Fork trucks lift a robot by two pockets, one on each side of its iron base. This piece ties a pocket's two end frames to the base.

Datum: the base's centre, on the top face of its foot; x outward, y along the forks.
- Frames 20 mm thick stand on the foot at both ends, from y = ±320 to ±340, and reach out to x = 414.
- Threads M12 in the foot: x = 390, y = ±170 and ±303.
- Anchor screws with heads 36 mm across stand at x = 368, y = ±265, and rise 22 mm; they must stay reachable.
- The base's cone has a radius of 356 mm at this face; the foot ends at x = 415.
- Each frame is lifted with 3.9 kN at x = 312.
- Needed: 1,600 a year.

The forks lift inside the line of screws, so each frame tips on its outer edge and pries. The nearest M12 then pulls with 3.9 kN × 102 / 24 = 17 kN. It sits 27 mm from the frame's middle, which bends the rail with 450 N m. Across the screw hole 61 mm of width remains: in 20 mm plate that is about 110 MPa, and at most 140 beside the anchor hole, while 12 mm plate would reach 300 MPa and yield.

S235 plate is laser-cut and welded to the frames at its ends. The rail is 75 mm wide and 640 long. Between y = -110 and 110 its inner edge steps back to x = 370, which clears the cone by 14 mm.

Two 40 mm holes let the anchor heads through, so the anchors can be tightened with the pocket in place. The four screw holes are 14 mm.

The model, in CadQuery:

```python
"""Fork rail."""

import cadquery as cq

HEAD = {3: 5.5, 4: 7, 5: 8.5, 6: 10, 8: 13, 10: 16, 12: 18, 16: 24, 24: 36}  # ISO 4762

SIDE_BOLTS = [(368, -265), (368, 265)]
FORK_TAPS = [(390, -170), (390, 170)]
FORK_END_TAPS = [(390, -303), (390, 303)]
FORK_Y, FORK_T = 320, 20
FORK_RAIL = [(335, -FORK_Y), (410, -FORK_Y), (410, FORK_Y), (335, FORK_Y), (335, 200), (370, 110), (370, -110), (335, -200)]

blank = cq.Workplane("XY").polyline(FORK_RAIL).close().extrude(FORK_T)
blank = blank.edges("|Z").edges(cq.selectors.BoxSelector((330, -210, -1), (340, 210, FORK_T + 1))).fillet(40)
blank = blank.edges("|Z").edges(cq.selectors.BoxSelector((365, -120, -1), (375, 120, FORK_T + 1))).fillet(80)

side_holes = cq.Workplane("XY").pushPoints(SIDE_BOLTS).circle((HEAD[24] + 4) / 2).extrude(FORK_T)
fork_holes = cq.Workplane("XY").pushPoints(FORK_TAPS + FORK_END_TAPS).circle(14 / 2).extrude(FORK_T)

result = blank.cut(side_holes).cut(fork_holes)
```
